A robot's motors ride in an upright tube. This part closes the tube's lower end and carries a small circuit board and a vacuum block. It is taken off for service.

Datum: the tube's axis, and z = 0 at its lower end; sizes in mm.
- Tube: 132 outside, with a seat of 126 bore, 11 deep. Three countersunk M3 screws come in radially at z = 5, at 75, 195 and 315 degrees.
- Mounting surface inside: at z = −12, at least 110 across.
- Board: on four M3 studs, 6 long, at (±31, −31) and (±31, 7).
- Vacuum block: flat base with M3 threads at (20, 36) and (−20, 24), screwed from below.
- Nothing may stand out below the underside.
- Make 100 a year.

A cup fits the task: a rim that meets the tube, a spigot inside it, and a floor below. I turn it from 6061-T6 and drill it afterwards.

The spigot is 125.9 mm across and 10 mm long, so it slides into the 126 mm seat by hand. Its wall is 6 mm, enough thread for the three radial M3 screws. The inside is bored to 114 mm.

The floor is 6 mm thick, with a recess 110 mm across and 1.5 mm deep underneath. The 6 mm studs go through the remaining 4.5 mm and end level with the underside. The vacuum block's screws are countersunk in the same recess, so nothing stands out.

Outside, the cup is 125 mm across over a sole of 123 mm, both set 3 mm to one side, which takes a second chucking. The wall is 2.5 mm on its thin side, and 1.8 mm across the corner at its foot, where the sole steps in.

The part in CadQuery (millimetres):

```python
"""Drum floor. Here z = 0 is its underside; the tube's lower end is at z = 18."""

import cadquery as cq

M = 3
CLEARANCE = 3.4
FLAT_HEAD = 6.72
LEAD_IN = 0.5
CUP_D, CUP_X, SOLE_D, SOLE_H = 125, -3, 123, 5  # the round cup that closes the drum, and its stepped sole
DRUM_D, FLOOR_RIM, CUP_H, CUP_BORE, SOLE_RECESS = 132, 18, 16, 114, (110, 1.5)
DRUM_SEAT = 126
SPIGOT_D = 125.9
SPIGOT_L = 10
FLOOR_T = 6
VACUUM_SCREW = (20, 6)
VACUUM_Y = 30
BOARD_EDGE = 4
JUNCTION_BOARD = (70, 46)
JUNCTION_BOARD_Y = -12

top = FLOOR_RIM + SPIGOT_L

# rim and spigot
rim = (
    cq.Workplane("XZ")
    .polyline([
        (0, CUP_H),
        (DRUM_D / 2, CUP_H),
        (DRUM_D / 2, FLOOR_RIM),
        (SPIGOT_D / 2, FLOOR_RIM),
        (SPIGOT_D / 2, top - LEAD_IN),
        (SPIGOT_D / 2 - LEAD_IN, top),
        (0, top),
    ])
    .close()
    .revolve(360, (0, 0, 0), (0, 1, 0))
)

# cup and sole
cup = cq.Workplane("XY", origin=(CUP_X, 0, SOLE_H)).circle(CUP_D / 2).extrude(CUP_H - SOLE_H)
sole = (
    cq.Workplane("XY", origin=(CUP_X, 0, 0))
    .circle(SOLE_D / 2)
    .extrude(SOLE_H)
    .faces("<Z")
    .edges()
    .chamfer(LEAD_IN)
)
recess = cq.Workplane("XY", origin=(CUP_X, 0, 0)).circle(SOLE_RECESS[0] / 2).extrude(SOLE_RECESS[1])
cup_bore = cq.Workplane("XY", origin=(0, 0, FLOOR_T)).circle(CUP_BORE / 2).extrude(top - FLOOR_T)

part = rim.union(cup).union(sole).cut(recess).cut(cup_bore)

# tapped holes for the drum's screws, through the spigot wall
floor_screw = (
    cq.Workplane("YZ", origin=(DRUM_SEAT / 2, 0, FLOOR_RIM + SPIGOT_L / 2))
    .circle(M / 2)
    .extrude(-((DRUM_SEAT - CUP_BORE) / 2 + 1))
)
for angle in (75, 195, 315):
    part = part.cut(floor_screw.rotate((0, 0, 0), (0, 0, 1), angle))

# tapped holes for the junction board
part = (
    part.copyWorkplane(cq.Workplane("XY", origin=(0, JUNCTION_BOARD_Y, FLOOR_T)))
    .rarray(JUNCTION_BOARD[0] - 2 * BOARD_EDGE, JUNCTION_BOARD[1] - 2 * BOARD_EDGE, 2, 2)
    .hole(M)
)

# vacuum screws, countersunk from below
underside = cq.Plane(origin=(0, VACUUM_Y, SOLE_RECESS[1]), xDir=(1, 0, 0), normal=(0, 0, -1))
dx, dy = VACUUM_SCREW
part = (
    part.copyWorkplane(cq.Workplane(underside))
    .pushPoints([(-dx, dy), (dx, -dy)])  # y points backward on the underside
    .cskHole(CLEARANCE, FLAT_HEAD, 90)
)

result = part
```
